- This part rides on a lower carriage and is the bed of a second, crosswise stage.
- Datum: the upper screw's shoulder at the motor end; u along the screw, v across.
- Lower carriage: centred at u -101, 128 mm long in u. M5 threads at u -151 and -51, v ±12; 5 mm dowels at the same u, v 0.
- Two rails, 350 mm long, at v ±50, from u -302 to 48, M3 at 25 mm pitch, each pushed against dowels.
- Motor block from u 0 to 64: M5 screws at u 9.5 and 58, v ±24.5; 3 mm dowels at u 25, v 28 and u 48, v -28.
- End block from u -322 to -310: M5 screws at u -316, v ±30; 3 mm dowels at u -316, v ±45.
- Three optical sensors at v 72.5, u -266, -234 and 12, each on two M3 screws 19 mm apart along u; their leads leave downward.
- A cable tray hangs below, M4 at v -59, u -135, -45 and 45.
- Load: a saddle of about 3 kg, whose middle travels 87 mm beyond the lower carriage.
- 40 a year.

What matters here is flatness under the rails and stiffness beyond the carriage. A 12 mm 6061 tooling plate is flat as bought, so I mill only its outline, 390 x 146 mm, and its holes.

With the saddle furthest out, 30 N at 87 mm bends the plate by 30 x 87³ / (3 x 69,000 x 21,024) = 0.005 mm. A ribbed or deeper beam would add height for nothing.

Rail threads, the reamed pin holes and the slot are cut in one set-up, which keeps the rails parallel and square to the lower stage. The first 5 mm carriage dowel gets a hole, the second a slot pointing at it.

The carriage screws sink 6 mm, so their heads stay below the top face. A 7 mm hole under each sensor takes its leads down. The tray's M4 threads go through near the edge. The finish is anodised.

The model, in build123d:

```python
"""Beam. It lies along its own x, from the sweep screw's shoulder."""

import math
from build123d import *

BED_T = 12
SWEEP_THREAD = 310
SWEEP_RAIL = 350
RAIL_V = 50
RAIL_PITCH = 25
CARRIAGE_V = 64
PAD_U = 12
MOTOR_U = 64
MOTOR_BOLTS = [(u, s * 24.5) for u in (9.5, 58) for s in (-1, 1)]
PIN_D = 3
PIN_L = 10
RAIL_PIN_H = 2.5
MOTOR_PINS = [(25, 28), (48, -28)]
END_PIN_V = 45
BEAM_PIN_D = 5
SLOT_PLAY, SLOT_RUN = 0.03, 1  # what is screwed down on two dowels takes the second in a slot: its play across, and its run along the pins' line
END_T = 12
END_BOLT_V = 30
BUMPER = 8
SENSOR_V, SENSOR_HOLES = 72.5, 19
SWEEP_Y = 101
BEAM_T = 12
CHAIN_BOLTS_U = (-135, -45, 45)
CHAIN_BOLT_V = -59
NECK_D = 28
NECK_PITCH = 4.23
NECK_CORE = 25.4  # closure for an SPI 28-415 neck: 6 threads an inch, T 27.13 to 27.64 over the thread, E 24.74 to 25.25 under it
G18, UNF14, FINE = 9.73, 6.35, 0.907  # G1/8 and 1/4-28 threads and their pitch
PITCH = {2: 0.4, 3: 0.5, 4: 0.7, 5: 0.8, 6: 1, 8: 1.25, G18: FINE, UNF14: FINE, NECK_D: NECK_PITCH}
CORE = {2: 1.6, 3: 2.5, 4: 3.3, 5: 4.2, 6: 5, 8: 6.8, G18: 8.8, UNF14: 5.5, NECK_D: NECK_CORE}
CLEAR = {3: 3.4, 4: 4.5, 5: 5.5, 6: 6.6}
SINK = {3: 6, 4: 8, 5: 9.5, 6: 11}
TIGHT = {3: 2.99, 5: 4.98, 6: 5.98}  # reamed holes that hold an m6 dowel
HIGH = (Align.CENTER, Align.CENTER, Align.MAX)
UP = (0, 0, 1)
SIDES = (-1, 1)


def facing(point, way):
    """A place on a face whose outward normal is way."""
    return Plane(point, z_dir=way).location


def on(points, z, way=UP):
    return [facing((x, y, z), way) for x, y in points]


def grid(a, b, at=(0, 0)):
    return [(at[0] + i * a, at[1] + k * b) for i in SIDES for k in SIDES]


def drill(places, d, depth):
    with Locations(*places):
        Cylinder(d / 2, depth, align=HIGH, mode=Mode.SUBTRACT)


def tap(places, size, depth):
    """A blind thread, drilled three pitches deeper."""
    drill(places, size, depth)
    drill(places, CORE[size], depth + 3 * PITCH[size])


def counterbore(places, size, depth, sink):
    drill(places, CLEAR[size], depth)
    drill(places, SINK[size], sink)


def pin_slot(pins, d):
    """The slot for the second of two dowels. It points at the first, so it clocks the piece whatever their distance."""
    (x0, y0), (x1, y1) = pins
    with BuildSketch() as slot:
        with Locations((x1, y1)):
            SlotCenterToCenter(SLOT_RUN, d + SLOT_PLAY, rotation=math.degrees(math.atan2(y1 - y0, x1 - x0)))
    return slot.sketch


def hole_and_slot(pins, d, z0, z1):
    drill(on(pins[:1], z1), d, z1 - z0)
    extrude(Pos(0, 0, z0) * pin_slot(pins, d), z1 - z0, dir=UP, mode=Mode.SUBTRACT)


def block(x, y, z, radius=0, mode=Mode.ADD):
    """A block between the given bounds, its upright edges rounded."""
    w, d = abs(x[1] - x[0]), abs(y[1] - y[0])
    with BuildSketch(Plane.XY.offset(min(z))) as outline:
        with Locations((sum(x) / 2, sum(y) / 2)):
            RectangleRounded(w, d, radius) if radius else Rectangle(w, d)
    extrude(outline.sketch, abs(z[1] - z[0]), mode=mode)


def rail_holes(thread, rail):
    count = (rail - 10) // RAIL_PITCH + 1
    return [(rail_middle(thread, rail) + (k - (count - 1) / 2) * RAIL_PITCH, s * RAIL_V) for s in SIDES for k in range(count)]


def rail_middle(thread, rail):
    return -thread + BUMPER + (thread + 40) / 2


def end_bolts(thread):
    return [(-thread - END_T / 2, s * END_BOLT_V) for s in SIDES]


def rail_pins(thread, rail):
    """Each rail is pushed inward against two."""
    return grid(rail / 2 - 15, RAIL_V - 6 - PIN_D / 2, (rail_middle(thread, rail), 0))


def end_pins(thread):
    return [(-thread - END_T / 2, s * END_PIN_V) for s in SIDES]


def stage_pins(u0, thread, rail):
    return [(u0 + u, v) for u, v in rail_pins(thread, rail) + MOTOR_PINS + end_pins(thread)]


def sensors(thread):
    """Limit, home, limit."""
    return [(u, SENSOR_V) for u in (44 - thread, 76 - thread, 12)]


def sensor_holes(thread):
    return [(u + s * SENSOR_HOLES / 2, v) for u, v in sensors(thread) for s in SIDES]


def stage_holes(u0, thread, rail):
    """The holes that carry one stage, in a plate 12 thick."""
    shifted = lambda points: on([(u0 + u, v) for u, v in points], BED_T)
    tap(shifted(rail_holes(thread, rail) + sensor_holes(thread)), 3, 7.5)
    drill(shifted(MOTOR_BOLTS + end_bolts(thread)), 5, BED_T)
    drill(on(stage_pins(u0, thread, rail), BED_T), TIGHT[PIN_D], PIN_L - RAIL_PIN_H + 1)


PAD_BOLTS, PAD_PINS = grid(PAD_U, RAIL_V), [(0, s * RAIL_V) for s in SIDES]
BEAM_BOLTS, BEAM_PINS = ([(v - SWEEP_Y, -u) for u, v in points] for points in (PAD_BOLTS, PAD_PINS))

with BuildPart() as beam:
    block((-SWEEP_THREAD - END_T, MOTOR_U + 4), (-CARRIAGE_V - 2, SENSOR_V + 7.5), (0, BEAM_T), 3)
    stage_holes(0, SWEEP_THREAD, SWEEP_RAIL)
    drill(on(sensors(SWEEP_THREAD), BEAM_T), 7, BEAM_T)  # the sensors' leads
    counterbore(on(BEAM_BOLTS, BEAM_T), 5, BEAM_T, 6)
    hole_and_slot(BEAM_PINS, BEAM_PIN_D, 0, BEAM_T)
    drill(on([(u, CHAIN_BOLT_V) for u in CHAIN_BOLTS_U], BEAM_T), 4, BEAM_T)

result = beam.part
```
